Each end truck of a gantry bridge is a long beam with a wheel at both ends. Design one half of that beam. Measured from the truck's middle, it starts at the face of a 12.7 mm joining plate (6.35 mm out) and ends at 1,820, where two wheel cheeks, 177.8 over their outsides and 183 high, join it. The wheel's axle is at 1,915. A girder hangs from a 220 x 150 pad on the beam's side, centred at 1,765, so that its last 55 mm lie on a cheek, and brings 12.1 kN, which acts 116 mm to the side of the beam's axis. The rail's top is 105 mm below that axis, and must stay clear. Indoors, dusty. 24 halves a year.

The girder's load sits only 150 mm from the wheel, so bending is mild: 12.1 x 0.15 = 1.8 kN m. The load also hangs to one side, which twists the beam by up to 1.4 kN m. A closed section suits that better than an open channel.

Square S235 tube, 177.8 x 4.76, matches the cheeks' outside width, so they weld straight onto its end. Its section modulus of 180,000 mm³ gives 10 N/mm² in bending, and the twist adds about 5 N/mm² of shear. The flat side takes the girder's pad, and lies flush with the cheek that carries the pad's last 55 mm; the weld between them is ground flat under the pad. The underside clears the rail by 105 - 88.9 = 16 mm.

It is sawn square to 1,813.7 mm and has a 7 mm hole at mid-length. The hole could be left out: the end between the cheeks stays open, so welding doesn't seal the tube.

The model, in CadQuery:

```python
"""Truck tube, along z with y up; z = 0 is its end at the joining plate, 6.35 from the truck's middle."""

import cadquery as cq

T13 = 12.7
WALL = 4.76
VENT = 7  # hole at mid-length; not needed as a vent, since the tube's outer end stays open
TRUCK = 177.8
TRUCK_HALF = 1820

TRUCK_LENGTH = TRUCK_HALF - T13 / 2
width = TRUCK
height = TRUCK
wall = WALL
length = TRUCK_LENGTH

bore = (
    cq.Workplane("XY")
    .rect(width - 2 * wall, height - 2 * wall)
    .extrude(length)
    .edges("|Z")
    .fillet(wall)
)
vent = (
    cq.Workplane("YZ", origin=(-width / 2, 0, length / 2))
    .circle(VENT / 2)
    .extrude(wall)
)

result = (
    cq.Workplane("XY")
    .rect(width, height)
    .extrude(length)
    .edges("|Z")
    .fillet(2 * wall)
    .cut(bore)
    .cut(vent)
)
```
